A toothed belt turns a position encoder on a crane carriage. The encoder must not feel the belt's pull, so the pulley gets its own bearings. Design the shaft that joins pulley and encoder.

Along the axis, from the tip inside the encoder:
- Encoder: blind hollow shaft, 12 mm bore, takes 30 mm of shaft and clamps on it.
- Two ball bearings side by side, 25 × 52 × 15 mm, from 34 to 64 mm. The shaft must be fixed endwise in both directions here; the inner rings turn with it.
- Pulley: 20 mm bore, from 82.5 mm on, 44.5 mm long with its hub, held by a set screw. Belt centre at 98 mm.
- Belt pull: 400 N across the shaft.
- Slow, indoor running. 40 a year.

The encoder reads true only if its stub runs true with the bearing seat. I turn the shaft from C45 bar and cut those two diameters in one chucking.

From the encoder's end the steps are 11.98 mm for 30 mm, 25.01 mm for 34 mm, a 32 mm shoulder for 18.5 mm, and 19.98 mm for 44.5 mm, 127 mm in all. The bearing seat is slightly oversize because the inner rings turn under the belt's pull. The shoulder stops the rings on one side, and a circlip in a 1.3 mm groove stops them on the other. The shoulder's far face also places the pulley.

The belt loads the nearer bearing with 400 × 56.5 / 15 = 1.5 kN, which is light for this size. The bending stress is highest there, 400 × 41.5 / 1,534 = 11 MPa, so the bores set the diameters, not strength. It is blackened.

The model, in FreeCAD:

```python
"""Pulley shaft."""

import math
import FreeCAD as App
import Part
from FreeCAD import Vector

B6205 = (25, 52, 15)
STEEL_GRIP = 0.02
CLIP = {25: (23.9, 1.3, 1.2), 45: (42.5, 1.85, 1.75), 52: (55, 2.15, 2), 62: (65, 2.15, 2), 85: (88.5, 3.15, 3)}
HOUSING_LIP = 4
HOUSING_MOUTH = 6
HOUSING_L = HOUSING_LIP + B6205[2] + HOUSING_MOUTH
SHOULDER_D = 32
BELT_Y = 415
BELT_W = 25
BELT_ARM_Y = 393
BELT_ARM_T = 6
PULLEY_HALF = BELT_W / 2 + 3
PULLEY_HUB = 29
PULLEY_BORE = 20
BELT_REACH = BELT_Y - BELT_ARM_Y + BELT_ARM_T
ENCODER_STUB = (12, 30)


def revolved(points):
    """The solid of one closed (r, z) polygon turned about the z axis."""
    corners = [Vector(r, 0, z) for r, z in points]
    face = Part.Face(Part.makePolygon(corners + corners[:1]))
    return face.revolve(Vector(0, 0, 0), Vector(0, 0, 1), 360)


def stepped(steps, edge):
    """The (r, z) line along steps of (diameter, length), with a chamfer on each outer corner."""
    line, z = [], 0
    for k, (d, length) in enumerate(steps):
        r, top = d / 2, z + length
        starts = k == 0 or d - steps[k - 1][0] > 2 * edge
        ends = k == len(steps) - 1 or d - steps[k + 1][0] > 2 * edge
        line += [(r - edge, z), (r, z + edge)] if starts else [(r, z)]
        line += [(r, top - edge), (r - edge, top)] if ends else [(r, top)]
        z = top
    return line


def turn(outside, grooves=(), edge=0.5):
    """Revolves steps of (diameter, length) from z = 0 up. grooves: (seat diameter, z of the lower flank) for circlips."""
    outer = stepped(outside, edge)
    body = revolved(outer + [(0, outer[-1][1]), (0, 0)])
    for seat, z in grooves:
        bottom, width, _ = CLIP[seat]
        mouth = seat + math.copysign(1, seat - bottom)
        body = body.cut(revolved([(bottom / 2, z), (mouth / 2, z), (mouth / 2, z + width), (bottom / 2, z + width)]))
    return body


PULLEY_HOUSING_L = HOUSING_L + B6205[2]

seat = B6205[0]
shaft = turn([(ENCODER_STUB[0] - 0.02, ENCODER_STUB[1]), (seat + STEEL_GRIP / 2, PULLEY_HOUSING_L - HOUSING_MOUTH),
              (SHOULDER_D, HOUSING_MOUTH + BELT_REACH - PULLEY_HALF), (PULLEY_BORE - 0.02, PULLEY_HALF + PULLEY_HUB)],
             grooves=[(seat, ENCODER_STUB[1] + HOUSING_LIP - CLIP[seat][1])])

result = shaft
Part.show(result)
```
